This part supports the rear of a spindle unit and encloses its gears. Datum: the spindle's axis.

- Forward neighbour: a bearing tube, 220 mm outside and 179.96 inside, with six M8 threads on 202 mm: five are 60 degrees apart, from level on the pinion's side over the top, and the sixth is at the very bottom. A 155 mm shaft nut turns there and stands 18 mm out of the tube.
- A 110 mm shaft passes through and needs a 130 x 12 seal between nut and gears.
- Gear wheel: 180 mm across, 33 wide. Pinion: 48 across, 88 mm sideways and 66 below; its journal runs in a needle bearing 42 x 20 just ahead of the gears.
- The gears' centre distance must adjust by 0.2 mm each way, then lock.
- A lid closes the rear. It carries the pinion's gearbox, 90 mm across, which two dowels must keep in line with the needle bearing.
- Grease for the gears and the rear bearing comes in through two holes in the housing's roof, 45 degrees up on the pinion's side.
- Floor plate 116 mm below; housing walls 140 mm to each side, drawing in to 132 at the floor. The unit slides in from behind, and its height is known only then.
- Loads: 4.3 kN upwards, about 5 kN on the needle bearing.
- 40 a year.

Seal, needle bearing and gears must agree in position, so one 74 mm block of S235 holds them all. It is flame cut and milled, with the seats for seal and needle bearing bored in one set-up.

From the rear, rooms of 184 and 54 mm, 37 deep, clear wheel and pinion by 2 and 3 mm. A 164 mm room in front clears the shaft nut.

The spigot is two arcs of 179.9 mm, set 0.22 mm apart each way along the line of gear centres. With its play the block moves 0.25 mm along that line but only 0.03 across it. An M5 screw in the rim, bearing on a dowel in the tube, sets the mesh; six M8 screws, sunk 24 mm, lock it.

The foot stops 2 mm above the floor plate. Resin fills the gap once the unit is in place, and four M10 threads hold the block down. The foot and a flat top give the vice its grip.

CAD program (FreeCAD, mm):

```python
"""Bulkhead. Carries the rear end of the quill, which is the bearing tube, and the pinion's journal, and shuts the gears in with their grease.

Z is the spindle's axis and runs forward from the rear face; Y points up, and the pinion lies toward +X.

It sets the mesh: a screw in its rim bears on a dowel in the quill and draws the pinion in, until 0.04 of backlash is left at the tightest tooth;
then the quill screws clamp it."""

import math
import FreeCAD as App
import Part
from FreeCAD import Vector

T13 = 12.7
T19 = 19.05
PITCH = {4: 0.7, 5: 0.8, 6: 1, 8: 1.25, 10: 1.5, 12: 1.75, 16: 2, 20: 2.5}
CORE = {4: 3.3, 5: 4.2, 6: 5, 8: 6.8, 10: 8.5, 12: 10.2, 20: 17.5}
CLEAR = {4: 4.5, 5: 5.5, 6: 6.6, 8: 9, 10: 11, 16: 17.5}
COUNTERBORE = {6: (11, 7), 8: (15, 9)}  # diameter, depth
DEEP = {4: 9, 5: 10, 6: 14, 8: 17, 10: 18}  # blind threads
RUN_OUT = 3  # pitches of plain hole under a blind thread
EDGE = 0.6  # lead-in chamfer on turned pieces
SLIDE_STRIP_T = 9
SEAT_CUT = 0.7
BLOCK_H = 36
SHELF_Z = 303
SLIDE_RAIL_Z = SHELF_Z + T19 + SLIDE_STRIP_T
AXIS_Z = 495
SOLE_Z = SLIDE_RAIL_Z + BLOCK_H - SEAT_CUT
FLOOR_V = SOLE_Z + T13 - AXIS_Z
REAR_BEARING = (120, 180, 38, 29, 14)  # 32024
REAR_SEAL = (110, 130, 12)
QUILL_X = -14
REAR_PCD = 202
BULKHEAD_T, BULKHEAD_SPIGOT_D, BULKHEAD_SPIGOT = 70, REAR_BEARING[1] - 0.1, 4  # the spigot enters the quill's ground bore
BULKHEAD_X, BULKHEAD_L = QUILL_X - BULKHEAD_T, BULKHEAD_T + BULKHEAD_SPIGOT
CASE_R, CASE_TOP, CASE_ARC, CASE_SIDE, CASE_FOOT = 115, 106, (25, 210), [(134, -10), (134, -84)], (125, -70)
GEAR_ROOM, WHEEL_ROOM_D, PINION_ROOM_D = 37, 184, 54
SEAL_SHOULDER, NUT_ROOM_D, QUILL_SINK = (122, 1.5), 164, 24
NUT_ROOM_Z = GEAR_ROOM + REAR_SEAL[2] + SEAL_SHOULDER[1]
GREASE_ANGLE = 45
MESH_WAY_Z = 18.5
BEARING_WAY_Z = 44
BEARING_WAY_R = 77
GREASE_WAY_D = 4
NIPPLE_THREAD = 8
FOOT_SCREWS = [(x, y) for x in (-52, -24) for y in (-32, 32)]
CHOCK_T = 2
FOOT_V = FLOOR_V + CHOCK_T
MODULE = 2
WHEEL_TEETH = 88
PINION_TEETH = 22
MESH_ANGLE = math.degrees(math.atan2(-3, 4))
MESH_SHIFT, MESH_SCREW, MESH_SCREW_Z, MESH_DOWEL_ROOM = 0.22, (5, 10), BULKHEAD_T - 4.5, (10, 9)  # with the spigot's play, the centres shift 0.25 each way
PINION_AT = tuple(MODULE * (WHEEL_TEETH + PINION_TEETH) / 2 * f(math.radians(MESH_ANGLE)) for f in (math.cos, math.sin))
PLATE_R = 103.5
NEEDLE_BEARING = (35, 42, 20)
NEEDLE_SEAT = 20.5
NEEDLE_SEAT_D = NEEDLE_BEARING[1] - 0.03
UP = Vector(0, 0, 1)
DOWN = Vector(0, 0, -1)


def polar(r, angle):
    return r * math.cos(math.radians(angle)), r * math.sin(math.radians(angle))


def bolt_circle(d, count, start=0):
    return [polar(d / 2, start + 360 * k / count) for k in range(count)]


def hole(d, depth, at, into):
    """A plain hole; the tool also stands out of the face by its depth."""
    return Part.makeCylinder(d / 2, 2 * depth, at - into * depth, into)


def drilled(d, depth, at, into, point=140):
    """A blind hole that ends in the drill's point."""
    tip = Part.makeCone(d / 2, 0, d / 2 / math.tan(math.radians(point / 2)), at + into * depth, into)
    return Part.makeCylinder(d / 2, depth, at, into).fuse(tip)


def tapped(size, at, into):
    """A blind thread, with its plain hole below."""
    thread = Part.makeCylinder(size / 2, DEEP[size], at, into)
    return thread.fuse(drilled(CORE[size], DEEP[size] + RUN_OUT * PITCH[size], at, into))


def bored(d, depth, at, into, edge=EDGE):
    """A flat-bottomed seat with a lead-in."""
    lead_in = Part.makeCone(d / 2 + edge, d / 2, edge, at, into)
    return Part.makeCylinder(d / 2, depth, at, into).fuse(lead_in)


QUILL_SCREWS = bolt_circle(REAR_PCD, 6)[:-1] + [polar(REAR_PCD / 2, 270)]  # one is out of step, so the quill's nipple can only lie on top
MESH_DOWEL = polar(REAR_PCD / 2, MESH_ANGLE + 180)  # opposite the pinion
DOWEL_D = 8
DOWEL_HOLE = 14
DOWEL_FIT = 0.02
PLATE_SCREWS, PLATE_DOWELS = [polar(PLATE_R, a) for a in (30, 135, 210, 285)] + [(122, -18)], [polar(PLATE_R, a) for a in (15, 255)]


def case_arc(start, end):
    points = [Vector(*polar(CASE_R, a), 0) for a in (start, (start + end) / 2, end)]
    return Part.Arc(*points).toShape()


def case_outline(bottom):
    """Round the wheel, out round the gearbox, and down to a foot; a vise grips the block by foot and flat top."""
    start, end = (polar(CASE_R, a) for a in CASE_ARC)
    top = math.degrees(math.asin(CASE_TOP / CASE_R))
    flat = [Vector(*polar(CASE_R, a), 0) for a in (top, 180 - top)]
    corners = [end, *[(u, bottom) for u in CASE_FOOT[::-1]], *CASE_SIDE[::-1], start]
    sides = Part.makePolygon([Vector(x, y, 0) for x, y in corners])
    return Part.Face(Part.Wire([
        case_arc(CASE_ARC[0], top),
        Part.LineSegment(*flat).toShape(),
        case_arc(180 - top, CASE_ARC[1]),
        *sides.Edges,
    ]))


def spigot_outline():
    """The bulkhead's spigot: it fits the quill across the line of the gears' centres, and is relieved along it."""
    r = BULKHEAD_SPIGOT_D / 2
    across = math.sqrt(r**2 - MESH_SHIFT**2)
    along = r - MESH_SHIFT
    a, c = (Vector(*polar(across, MESH_ANGLE + t), 0) for t in (-90, 90))
    b, d = (Vector(*polar(along, MESH_ANGLE + t), 0) for t in (0, 180))
    return Part.Face(Part.Wire([Part.Arc(a, b, c).toShape(), Part.Arc(c, d, a).toShape()]))


case = case_outline(FOOT_V).extrude(UP * BULKHEAD_T)
case = case.fuse(spigot_outline().extrude(UP * BULKHEAD_L)).removeSplitter()
case = case.makeChamfer(EDGE, [e for e in case.Edges if e.CenterOfMass.z > BULKHEAD_L - 0.001])

cuts = [
    Part.makeCylinder(SEAL_SHOULDER[0] / 2, BULKHEAD_L, Vector(0, 0, BULKHEAD_L), DOWN),
    Part.makeCylinder(NUT_ROOM_D / 2, BULKHEAD_L - NUT_ROOM_Z, Vector(0, 0, BULKHEAD_L), DOWN),
]
for (x, y), room, seat, depth in (((0, 0), WHEEL_ROOM_D, REAR_SEAL[1], REAR_SEAL[2]), (PINION_AT, PINION_ROOM_D, NEEDLE_SEAT_D, NEEDLE_SEAT)):
    cuts.append(hole(room, GEAR_ROOM, Vector(x, y, 0), UP))
    cuts.append(bored(seat, depth, Vector(x, y, GEAR_ROOM), UP))
for x, y in QUILL_SCREWS:
    cuts.append(Part.makeCylinder(CLEAR[8] / 2, BULKHEAD_L, Vector(x, y, 0), UP))
    cuts.append(Part.makeCylinder(COUNTERBORE[8][0] / 2, QUILL_SINK, Vector(x, y, 0), UP))
for x, y in PLATE_SCREWS:
    cuts.append(tapped(8, Vector(x, y, 0), UP))
for x, y in PLATE_DOWELS:
    cuts.append(drilled(DOWEL_D - DOWEL_FIT, DOWEL_HOLE, Vector(x, y, 0), UP))
for x, y in FOOT_SCREWS:
    cuts.append(tapped(10, Vector(y, FOOT_V, x - BULKHEAD_X), Vector(0, 1, 0)))
cuts.append(hole(MESH_DOWEL_ROOM[0], MESH_DOWEL_ROOM[1], Vector(*MESH_DOWEL, BULKHEAD_T), DOWN))
mesh_port = Vector(*polar(CASE_R, MESH_ANGLE + 180), MESH_SCREW_Z)
cuts.append(hole(MESH_SCREW[0], CASE_R - REAR_PCD / 2, mesh_port, Vector(*polar(1, MESH_ANGLE), 0)))
inward = Vector(*polar(-1, GREASE_ANGLE), 0)
for z, r in ((MESH_WAY_Z, WHEEL_ROOM_D / 2 - 1), (BEARING_WAY_Z, BEARING_WAY_R - 3)):  # onto the wheel's teeth, and behind the rear bearing
    grease_way = Vector(*polar(CASE_R, GREASE_ANGLE), z)
    cuts.append(hole(6, NIPPLE_THREAD, grease_way, inward))
    cuts.append(drilled(CORE[6], CASE_R - r, grease_way, inward, point=118))
cuts.append(drilled(GREASE_WAY_D, NUT_ROOM_Z - BEARING_WAY_Z, Vector(*polar(BEARING_WAY_R, GREASE_ANGLE), NUT_ROOM_Z), DOWN))

for tool in cuts:
    case = case.cut(tool)

result = case.removeSplitter()
Part.show(result)
```
